This is the lowest member of a wheeled robot of about 180 kg. Four sprung wheel drives are mounted on it, one per side. Sizes are in mm from its centre.

- Each wheel carries 440 N, 272 out from the centre.
- Per side, two spring posts, tapped M8, stand on top 219 out and 72 to either side. Each pair pulls up with 735 N.
- Per side, two pivot lugs, tapped M6 at 129 and 151 out, stand 52.5 to either side. Each pair presses down with 295 N.
- At full droop a bearing block lands on top, from 201 to 237 out and 45 to either side.
- Corner posts, 38.1 wide, cover 289 to 314.5 out on the diagonals. They are tapped M6 at 301.8, 10 to either side.
- A scanner bracket hangs below the front corner, with 6.6 holes at 255, 18 to either side. Its screws come from below.
- The wheels' rollers begin 249 out.
- One a year.

Stiffness decides here, not strength. If all the weight hung on the centre line, one wheel would bend the plate with 440 x 272 = 120 N m. Over 474 x 9.53 mm that is 17 MPa. Steel S235 of 9.53 mm bends a third as much as aluminium of the same thickness. It weighs about 17 kg, but carries that weight low.

The plate is laser-cut together with its clearance holes: for one a year, a drilling jig would not pay. The laser only marks the two holes for threads, which are then drilled 5 mm and tapped. The plate is 474 mm across, so its edge lies 237 mm out: the whole bearing block lands on it, and 12 mm stay free to the rollers. The corners are cut off at 313.5 mm, which puts practically the whole foot of each post on the plate.

Posts and lugs have their own threads, so they get clearance holes and screws from below. The scanner bracket has none, so its two M6 threads are in the plate, 9.53 mm deep.

The part in CadQuery (millimetres):

```python
"""Floor plate. Its centre is at x = y = 0, and its front corner points to -x and -y. z = 0 is the ground: the plate lies from 92.07 to 101.6."""

import math
import cadquery as cq

CLEARANCE = {2: 2.4, 2.5: 2.9, 3: 3.4, 4: 4.5, 5: 5.5, 6: 6.6, 8: 9}  # ISO 273 medium
SKIN = 1.9
THICK = 9.53


def both(value):
    return (-value, value)


WHEEL_R = 150
WHEEL_OUT = 272
BLOCK_FRONT, BLOCK_THICK, BLOCK_WIDTH, BLOCK_HALF = -35, 36, 90, 45  # along the axle from the wheel's middle
BLOCK_BACK = BLOCK_FRONT - BLOCK_THICK
COUPLING_HUB = 18
COUPLING_GAP = 18
BRACKET_THICK, BRACKET_FRONT = 12, BLOCK_BACK - 2 * COUPLING_HUB - COUPLING_GAP - 1
WHEELS = {"front right": 0, "rear right": 90, "rear left": 180, "front left": 270}

BLOCK_MIDDLE, BRACKET_MIDDLE = BLOCK_FRONT - BLOCK_THICK / 2, BRACKET_FRONT - BRACKET_THICK / 2
DROOP = 3.4
PIVOT_PLAY = 0.1
PIVOT_BUSH, PIVOT_LUG, LUG_SCREWS = (10, 12, 15, 1), (36, 12.7, 25.4), both(11)  # the bush's outside, length, flange and its thickness; the lug's length, thickness and height
SPRING_POSTS = both(72)
HALF = 240
CORNER_FLAT = 46
CORNER = HALF * math.sqrt(2) - CORNER_FLAT / 2
FLOOR_Z = WHEEL_R - BLOCK_HALF - DROOP
POST = (38.1, 25.4)
PLATE_HALF = 237
POST_FACE = CORNER - SKIN
CORNERS = {"front": -45, "right": 45, "rear": 135, "left": 225}
POST_ENDS = [(x, -POST_FACE + POST[1] / 2) for x in both(10)]
NOSE_SCREWS = [(x, -255) for x in both(18)]


def turned(points, turns):
    """The points turned about the plate's centre, once for each angle."""
    return [
        (
            x * math.cos(math.radians(turn)) - y * math.sin(math.radians(turn)),
            x * math.sin(math.radians(turn)) + y * math.cos(math.radians(turn)),
        )
        for turn in turns
        for x, y in points
    ]


LUG_MIDDLE = BLOCK_WIDTH / 2 + PIVOT_PLAY + PIVOT_BUSH[3] + PIVOT_LUG[1] / 2
SPRING_POST_FEET = [(x, -WHEEL_OUT - BLOCK_MIDDLE) for x in SPRING_POSTS]
FLOOR_LUG_SCREWS = [(x, -WHEEL_OUT - BRACKET_MIDDLE + y) for x in both(LUG_MIDDLE) for y in LUG_SCREWS]
CORNER_CUT = 2 * PLATE_HALF - (POST_FACE - 1) * math.sqrt(2)

plate = (
    cq.Workplane("XY", origin=(0, 0, FLOOR_Z - THICK))
    .rect(2 * PLATE_HALF, 2 * PLATE_HALF)
    .extrude(THICK)
    .edges("|Z")
    .chamfer(CORNER_CUT)
    .faces(">Z")
    .workplane()
    .pushPoints(turned(SPRING_POST_FEET, WHEELS.values()))
    .hole(CLEARANCE[8])
    .faces(">Z")
    .workplane()
    .pushPoints(turned(FLOOR_LUG_SCREWS, WHEELS.values()) + turned(POST_ENDS, CORNERS.values()))
    .hole(CLEARANCE[6])
    .faces(">Z")
    .workplane()
    .pushPoints(turned(NOSE_SCREWS, [CORNERS["front"]]))
    .hole(6)
)

result = plate
```
